- Rotor shaft of a 5,000 rpm servo motor; also the core that carries flux under its magnets.
- Datum: mounting face, forward positive.
- Output end: 16 j6 to +40, key 5 x 5 x 25 mm flush with the tip, M5 thread 12.5 mm deep.
- Front bearing, 17 mm bore: -21 to -7, fixed both ways. An optional seal runs on 17 mm ahead of it, up to +2.
- Magnets: 31.6 mm bore, 76.2 mm in all, between -34 and -110.3, with a pressed ring of 22 mm bore, 4 mm long, at each end.
- Brake hub, 18 mm bore: -134 to -120, fixed both ways, key 5 x 5 x 12 mm, 6.5 N m.
- Rear bearing, 15 mm bore: -178.5 to -167.5.
- Encoder: 1:3 taper, 9.25 mm at the shaft's end at -183, M4 screw.
- Loads: 11.1 N m; 430 N radial at +20.
- 4,000 a year.

One solid piece does both jobs: C45 carries the torque and the magnets' flux, and no joint between core and shaft can run out. It is turned from both ends, and its bearing seats and seal land are ground in one holding so that they share an axis.

The diameters rise from each end to the 31.5 mm core, so every part slides on over smaller steps: 16, 17 and 22 mm in front; 15, 18 and 22 mm behind. The steps to 22 mm are the shoulders for front bearing and hub. Grooves on their other sides take standard retaining rings.

The front groove, 16.2 mm across, is the critical section: 430 N at 27 mm gives 28 MPa of bending. Even a notch factor of 3 leaves 84 MPa, well inside C45's endurance. Peak torque adds 13 MPa of shear.

Both keyways are 3 mm deep and 4.97 mm wide, so the keys press in. The front one runs out at the tip. The rear end is bored to the encoder's taper, with the M4 thread deeper in.

CAD program (OpenSCAD, mm):

```openscad
// Shaft.

$fn = 96;

FLANGE_T = 10;
PILOT_H = 2.8;
SHAFT_D = 16;
SHAFT_OUT = 40;
KEY_W = 5;
KEYWAY_DEPTH = 3;
KEYWAY_AT = 7.5;
KEYWAY_W = KEY_W - 0.03;
SEAL_LEAD_L = 1;  // the land for the optional seal, DIN 3760 17 x 47 x 7, ends flush with the pilot in this lead-in
TIP_THREAD = 5;
TIP_THREAD_L = 12.5;
TIP_DRILL_L = 16;
TIP_CENTRE_D = 6.4;
HOUSING_L = 160;
SPIGOT_L = 6;
FRONT_BEARING = [17, 47, 14, 26];
REAR_BEARING = [15, 35, 11, 21.4];
FRONT_BEARING_AT = -21;
REAR_RING_L = 16;
REAR_RING_SUNK = 0.25;
FRONT_CLIP = [16.2, 1, 1.1];  // DIN 471 17
HUB_CLIP = [17, 1.2, 1.3];  // DIN 471 18
WAVE_H = 2;
// the stator's sheets: the shaft's solid core is as long as their stack
STACK_AT = -34;
SHEETS = 218;
SHEET_T = 0.35;
STACK_L = SHEETS * SHEET_T;
CORE_D = 31.5;
SHOULDER_D = 22;
TAIL_D = 14.5;
HUB_SEAT_D = 18;
HUB_KEY_L = 12;
// the encoder's 1:3 taper
TAIL_AT = -183;
TAPER_D = 9.25;
TAPER_L = 8;
TAPER = 1 / 3;
TAIL_THREAD = 4;
TAIL_THREAD_L = 19;
TAIL_DRILL_L = 22;
BRAKE_L = 22;
AIR_GAP = 0.2;
ARMATURE_T = 5.8;
HUB_L = 14;
COARSE = [[2.5, 0.45], [3, 0.5], [4, 0.7], [5, 0.8]];  // thread pitches
STACK_END = STACK_AT - STACK_L;
REAR_AT = -FLANGE_T - HOUSING_L;
BRAKE_AT = REAR_AT + SPIGOT_L;
ARMATURE_AT = BRAKE_AT + BRAKE_L + AIR_GAP;
DISC_AT = ARMATURE_AT + ARMATURE_T;
HUB_AT = DISC_AT + 2;
REAR_RING_FROM = SPIGOT_L - REAR_RING_SUNK - REAR_RING_L;
BOSS_TOP = REAR_RING_FROM - REAR_RING_SUNK;
REAR_BEARING_AT = REAR_AT + BOSS_TOP + WAVE_H;
FRONT_CLIP_AT = FRONT_BEARING_AT + FRONT_BEARING[2];
ROOT_R = 0.5;  // fillets where the balance seats meet the core
eps = 0.01;

// A round piece, from the corners (diameter, z) of its half section.
module turned(corners) {
    rotate_extrude()
        polygon([for (c = corners) [c[0] / 2, c[1]]]);
}

// Corners (diameter, z) along a root fillet, about a centre at (diameter, z).
function root_fillet(d, z, from, steps = 16) =
    [for (i = [0:steps])
        let (a = from + 90 * i / steps)
        [d + 2 * ROOT_R * cos(a), z + ROOT_R * sin(a)]];

// A tapped blind hole down from z = 0, with the drill's point.
module tapped(size, thread, depth) {
    core = size - lookup(size, COARSE);
    turned([[0, eps], [size, eps], [size, -thread], [core, -thread],
            [core, -depth], [0, -depth - 0.18 * core]]);
}

// A round-ended keyway on the +y side, from start to end along z.
module keyway(diameter, start, end) {
    hull()
        for (z = [start + KEYWAY_W / 2, end - KEYWAY_W / 2])
            translate([0, diameter / 2 - KEYWAY_DEPTH, z])
                rotate([-90, 0, 0])
                    cylinder(d = KEYWAY_W, h = KEY_W);
}

FRONT_JOURNAL = FRONT_BEARING[0] + 0.01;
REAR_JOURNAL = REAR_BEARING[0] + 0.01;
HUB_JOURNAL = HUB_SEAT_D - 0.02;
BALANCE_SEAT = SHOULDER_D + 0.04;
REAR_SHOULDER_AT = REAR_BEARING_AT + REAR_BEARING[2];
HUB_KEY_AT = HUB_AT + (HUB_L - HUB_KEY_L) / 2;

// Both run from the tip towards the tail.
SHAFT_FRONT = concat(
    [[SHAFT_D - 1.6, SHAFT_OUT],
     [SHAFT_D, SHAFT_OUT - 0.8],
     [SHAFT_D, PILOT_H + SEAL_LEAD_L],
     [FRONT_JOURNAL, PILOT_H],
     [FRONT_JOURNAL, FRONT_BEARING_AT],
     [SHOULDER_D - 0.6, FRONT_BEARING_AT],
     [BALANCE_SEAT, FRONT_BEARING_AT - 0.5]],
    root_fillet(BALANCE_SEAT + 2 * ROOT_R, STACK_AT + ROOT_R, 180),
    [[CORE_D - 1, STACK_AT],
     [CORE_D, STACK_AT - 0.5]]
);
SHAFT_REAR = concat(
    [[CORE_D, STACK_END + 0.5],
     [CORE_D - 1, STACK_END]],
    root_fillet(BALANCE_SEAT + 2 * ROOT_R, STACK_END - ROOT_R, 90),
    [[BALANCE_SEAT, HUB_AT + HUB_L + 0.5],
     [SHOULDER_D - 0.6, HUB_AT + HUB_L],
     [HUB_JOURNAL, HUB_AT + HUB_L],
     [HUB_JOURNAL, REAR_SHOULDER_AT + 0.5],
     [HUB_JOURNAL - 0.6, REAR_SHOULDER_AT],
     [REAR_JOURNAL, REAR_SHOULDER_AT],
     [REAR_JOURNAL, REAR_BEARING_AT],
     [TAIL_D, REAR_BEARING_AT - 1],
     [TAIL_D, TAIL_AT + 0.5],
     [TAIL_D - 1, TAIL_AT]]
);
TAPER_BORE = [[TAPER_D, TAIL_AT],
              [TAPER_D - (TAPER_L + 1) * TAPER, TAIL_AT + TAPER_L + 1]];
CLIP_GROOVES = [[FRONT_CLIP[0], FRONT_CLIP_AT, FRONT_CLIP[2]],
                [HUB_CLIP[0], HUB_AT - HUB_CLIP[2], HUB_CLIP[2]]];  // diameter, station, width

difference() {
    turned(concat([[0, SHAFT_OUT]], SHAFT_FRONT, SHAFT_REAR, TAPER_BORE, [[0, TAPER_BORE[1][1]]]));

    for (g = CLIP_GROOVES)
        turned([[g[0], g[1]], [SHOULDER_D, g[1]],
                [SHOULDER_D, g[1] + g[2]], [g[0], g[1] + g[2]]]);

    // tapped tip with its 60 degree centre
    translate([0, 0, SHAFT_OUT]) {
        tapped(TIP_THREAD, TIP_THREAD_L, TIP_DRILL_L);
        centre_h = TIP_CENTRE_D / 2 / tan(30);
        translate([0, 0, -centre_h])
            cylinder(r1 = 0, r2 = (centre_h + eps) * tan(30), h = centre_h + eps);
    }

    // tapped tail
    translate([0, 0, TAIL_AT])
        rotate([180, 0, 0])
            tapped(TAIL_THREAD, TAIL_THREAD_L, TAIL_DRILL_L);

    keyway(SHAFT_D, KEYWAY_AT, SHAFT_OUT + KEY_W);
    keyway(HUB_SEAT_D, HUB_KEY_AT, HUB_KEY_AT + HUB_KEY_L);
}
```
